On the boom of a drill rig, a hydraulic cylinder tilts the drill's feed, and this pin joins the cylinder's rear eye to the boom. The eye is 118 mm wide, with a bronze-bushed bore of 35 mm, and swings slowly through a small angle between two cheeks, 20 mm thick and 120 mm apart inside, whose holes are also 35 mm. The cylinder pushes with 134 kN at working pressure, 210 bar; during drilling its valve locks the oil in and holds up to 350 bar, which puts 223 kN on the pin. Grit and water get everywhere, so the eye must be greased from outside through a standard M10 × 1 nipple, and fitters change the pin underground; 40 a year.

Across both cheeks the pin spans 160 mm. It is 174 mm long, with a circlip groove just outside each cheek, so it comes out with pliers and a drift.

The diameter is 34.9 mm, 0.1 mm under the holes. Shear is mild even under the held load: 111 kN on 893 mm², the section less its grease bore, gives 125 MPa. Bending is the doubtful part. Spread evenly over the wide eye, the cylinder's push would bend the pin with about 650 MPa, and the held load with about 1080 MPa; quenched and tempered 42CrMo4 of this size yields at about 750 MPa. A stiff eye passes most of it near the cheeks, but that has to be tested, with the full 223 kN, before the pin goes into a rig. Hence 42CrMo4, turned from bright bar, hardened and ground.

Grease enters at one end and leaves by a 4 mm cross hole 39 mm from the middle, inside the eye. The bore stops there, so the middle stays solid.

The model, in CadQuery:

```python
"""Pin 35x174."""

import cadquery as cq

PIN_PLAY = 0.1
CLIP_PLAY = 0.3
GROOVE, SLOT = 33, 1.6  # DIN 471: the groove's diameter and width
CLIP_END = 7
TILT_RAM_REAR = 118


def cylinder_pin(d, grip, eye=None):
    """Held by two circlips. Where an eye of this width swings on it, it is drilled for grease."""
    r, end = (d - PIN_PLAY) / 2, grip / 2 + CLIP_END
    pin = cq.Workplane("XY").cylinder(2 * end, r).faces("|Z").edges().chamfer(1)
    for start in (-grip / 2 - CLIP_PLAY - SLOT, grip / 2 + CLIP_PLAY):
        pin = pin.cut(cq.Workplane("XY", origin=(0, 0, start)).circle(d).circle(GROOVE / 2).extrude(SLOT))
    if eye:
        grease = max(eye / 2 - 20, 0)
        # M10 x 1 for the grease nipple
        pin = pin.faces(">Z").workplane(origin=(0, 0, end)).cboreHole(9, 10, 10, depth=end - grease + 3)
        pin = pin.cut(cq.Workplane("XZ", origin=(0, 0, grease)).circle(2).extrude(-d))
    return pin


result = cylinder_pin(35, 160, TILT_RAM_REAR)
```
